Requirements for the end seats of a suspension spring in a delivery robot (two springs per robot, a seat at each end, 1,200 seats a year):

- The coil spring is 30 mm outside with 4 mm wire and has closed ends. It carries 324 N at rest, and between about 230 and 413 N over its travel.
- It isn't fastened, so the seats alone must keep it in place while the lower one tilts 4 degrees each way.
- The lower seat is welded to the upper edge of a 12 mm thick steel beam, the upper seat to the underside of a 40 mm wide steel tube with a 2 mm wall.
- Both have a locating hole, 6.2 mm across and at least 2 mm deep; in the beam it is 7 mm deep.
- One part should serve at both ends.

A round flange with a spigot on one side and a pin on the other does all of this, and it is quickly turned from S235 bar in two chuckings.

The spring's inside is 22 mm, so a 20 mm spigot leaves 1 mm all round for the coil to tilt. The spigot is 8 mm high, two wire thicknesses, and its rim has a 1 mm chamfer so that the spring finds it. The flange is 32 mm across, 1 mm beyond the coil all round.

On the 12 mm beam the flange overhangs. The wire's middle runs 13 mm from the axis, so half the load acts up to 7 mm outside the beam's face: 206 x 7 on a section 30 x 4 mm is about 18 MPa. Four millimetres is ample.

The 6 mm pin, 5 mm long, drops into the locating hole and holds the seat in place for welding. In the tube it simply passes through the wall.

The model, in build123d:

```python
"""Spring seat. Its back lies on z = 0, and its spigot stands in the spring."""

from build123d import *

SEAT_D = 32
SEAT_T = 4
SEAT_SPIGOT = (20, 8)
SEAT_PILOT = (6, 5)
LEAD_IN = 0.5


def turned_section(points):
    """Half the section of a piece that is round about z, from (diameter, z) points."""
    with BuildSketch(Plane.XZ) as section:
        Polygon(*[(d / 2, z) for d, z in points], align=None)
    return section.sketch


def rims(part, *circles):
    """The round edges about z with these (diameter, z)."""
    return [e for e in part.edges().filter_by(GeomType.CIRCLE) for d, z in circles if abs(e.radius - d / 2) < 1e-3 and abs(e.arc_center.Z - z) < 1e-3]


(spigot, spigot_l), (pilot, pilot_l) = SEAT_SPIGOT, SEAT_PILOT
top = SEAT_T + spigot_l
with BuildPart() as seat:
    revolve(turned_section([(0, -pilot_l), (pilot, -pilot_l), (pilot, 0), (SEAT_D, 0), (SEAT_D, SEAT_T), (spigot, SEAT_T), (spigot, top), (0, top)]), Axis.Z)
    chamfer(rims(seat, (pilot, -pilot_l), (SEAT_D, SEAT_T)), LEAD_IN)
    chamfer(rims(seat, (spigot, top)), 2 * LEAD_IN)

result = seat.part
```
